Four matched thrust bearings, each 110 mm outside and 27 mm wide, hold the screw of a press actuator and need a housing. With the front of the first bearing as datum and rearward positive, a cover with a 109.96 mm spigot, 3 mm long, closes the housing behind the stack at 108 and is held by sixteen M6 screws on a 124 mm circle; a 63 x 80 x 9 shaft seal lies from −10 to −1, and a buffer ring 15 mm thick with a 79 mm bore rests at −15. The ram's tail, 127 mm inside and 135 mm outside, slides over the housing and must stop against it at 89, the whole passing through a 145 mm bore. A pull of 100 kN comes from the bearings onto the front end, and the ram can land with 100 kN; 120 a year, greased for life.

The wall has to fit between the 110 mm bearings and the 127 mm tail. A 125 mm outside leaves 7.5 mm of steel and 1 mm of air all round. In pull the wall carries 100 kN / 2,595 mm² = 39 N/mm² at the grinding relief. I take 42CrMo4 for the landing face, turn it and grind the bearing bore.

The front floor is 15 mm thick and takes the pull from the bearings. It also holds the seal. Ahead of it an 80 mm boss, 5 mm long, grips the stretched buffer.

At 89 mm the outside steps up to a 138 mm flange. The tail, less its broken edges, lands on this step at 74 N/mm², and the flange gives the sixteen M6 threads their room.

The bore is 110.97 mm deep. Bearings and spigot together measure 111 mm, so the cover nips the outer rings by 0.03 mm before it seats.

CAD program (build123d, mm):

```python
"""Bearing carrier."""

import math
from build123d import *

OVERTRAVEL = 2  # from each end of the stroke to its buffer; the drive's absolute encoder keeps the limits
BUFFER_GIVE = 3
EXTENSION = 94
EDGE = 0.5
LEAD_IN = 1.5
SEAL_LEAD_D, SEAL_LEAD_L = 0.6, 1  # the cone at the mouth of a seal's seat
PITCH = {3: 0.5, 4: 0.7, 5: 0.8, 6: 1, 8: 1.25, 10: 1.5, 12: 1.75}
TAP_DRILL = {3: 2.5, 4: 3.3, 5: 4.2, 6: 5, 8: 6.8, 10: 8.5, 12: 10.2}
COUNTERBORE = {4: (8, 4.5), 5: (9.5, 5.5), 6: (11, 6.5), 8: (14, 9), 10: (17, 11), 12: (20, 13)}  # diameter, depth
TUBE_L = 669
TUBE_Y = -32
RAM_Y = -230
RAM_L = 730
RAM_IN = -EXTENSION - OVERTRAVEL
SENSOR_Y = TUBE_Y + TUBE_L
HUB_Z = 5
BEARING_D = 110
BEARING_W = 27
BEARINGS = 4
STACK_L = BEARINGS * BEARING_W
RELIEF_W, RELIEF_DEPTH = 2.5, 0.5  # where the grinding wheel runs out
COVER_D = 138
COVER_T = 21
COVER_SPIGOT, COVER_NIP = 3, 0.03  # ground to the measured stack, so that it nips the outer rings before the cover seats
COVER_CIRCLE, COVER_SCREWS, COVER_SCREW = 124, 16, (6, 25)
COVER_Y = SENSOR_Y + HUB_Z - COVER_T
BEARING_Y = COVER_Y - COVER_SPIGOT - STACK_L
CARRIER_D, CARRIER_FLOOR, CARRIER_BORE = 125, 15, 66
CARRIER_BOSS_D, CARRIER_BOSS_L = 80, 5  # holds the rear buffer
CARRIER_L = STACK_L + COVER_SPIGOT - COVER_NIP
CARRIER_FLANGE_Z = RAM_Y + RAM_L - RAM_IN + BUFFER_GIVE - BEARING_Y  # the ram's tail lands here, so that this overrun passes no force through the sensor
SCREW_D = 63
CARRIER_SEAL = (SCREW_D, 80, 9)  # runs behind the track, and holds the bearings' grease when the ram points down
CARRIER_SEAL_Z = -SEAL_LEAD_L - CARRIER_SEAL[2]
UP = (Align.CENTER, Align.CENTER, Align.MIN)


def bolt_circle(d, count, z=0, start=0, forward=False):
    """Places on a circle, facing rearward or forward."""
    return [Rot(0, 0, start + 360 * k / count) * Pos(d / 2, 0, z) * Rot(180 * forward, 0, 0) for k in range(count)]


def grip(screw, thickness):
    """What a counterbore leaves under a screw's head."""
    return thickness - COUNTERBORE[screw[0]][1]


def thread_depth(screw, clamped):
    """The tap goes two pitches past the screw's tip."""
    return math.ceil(screw[1] - clamped + 2 * PITCH[screw[0]])


def profile(*points):
    """Half the section of a turned piece, from (diameter, z) pairs."""
    with BuildSketch(Plane.XZ) as half:
        with BuildLine():
            Polyline(*[(d / 2, z) for d, z in points], close=True)
        make_face()
    return half.sketch


def tapped(d, depth):
    """The room of a blind tapped hole below z = 0, drilled three pitches deeper."""
    core, floor = TAP_DRILL[d], depth + 3 * PITCH[d]
    with BuildPart() as hole:
        revolve(profile((0, 0), (d, 0), (d, -depth), (core, -depth), (core, -floor), (0, -floor - 0.3 * core)), Axis.Z)
    return hole.part


seal_d, boss, front, nose = CARRIER_SEAL[1], CARRIER_BOSS_D, -CARRIER_FLOOR, -CARRIER_FLOOR - CARRIER_BOSS_L
with BuildPart() as carrier:  # z = 0 at the first bearing
    revolve(profile(
        (CARRIER_BORE, nose + EDGE), (CARRIER_BORE + 2 * EDGE, nose), (boss - 2, nose), (boss, nose + 1), (boss, front),
        (CARRIER_D - 2 * LEAD_IN, front), (CARRIER_D, front + 2 * LEAD_IN), (CARRIER_D, CARRIER_FLANGE_Z),
        (COVER_D - 2 * EDGE, CARRIER_FLANGE_Z), (COVER_D, CARRIER_FLANGE_Z + EDGE), (COVER_D, CARRIER_L - EDGE), (COVER_D - 2 * EDGE, CARRIER_L),
        (BEARING_D + 2 * EDGE, CARRIER_L), (BEARING_D, CARRIER_L - 1), (BEARING_D, 0),
        (seal_d + SEAL_LEAD_D, 0), (seal_d, -SEAL_LEAD_L), (seal_d, CARRIER_SEAL_Z), (CARRIER_BORE, CARRIER_SEAL_Z)), Axis.Z)
    Cylinder(BEARING_D / 2 + RELIEF_DEPTH, RELIEF_W, align=UP, mode=Mode.SUBTRACT)
    with Locations(*bolt_circle(COVER_CIRCLE, COVER_SCREWS, CARRIER_L)):
        add(tapped(COVER_SCREW[0], thread_depth(COVER_SCREW, grip(COVER_SCREW, COVER_T))), mode=Mode.SUBTRACT)

result = carrier.part
```
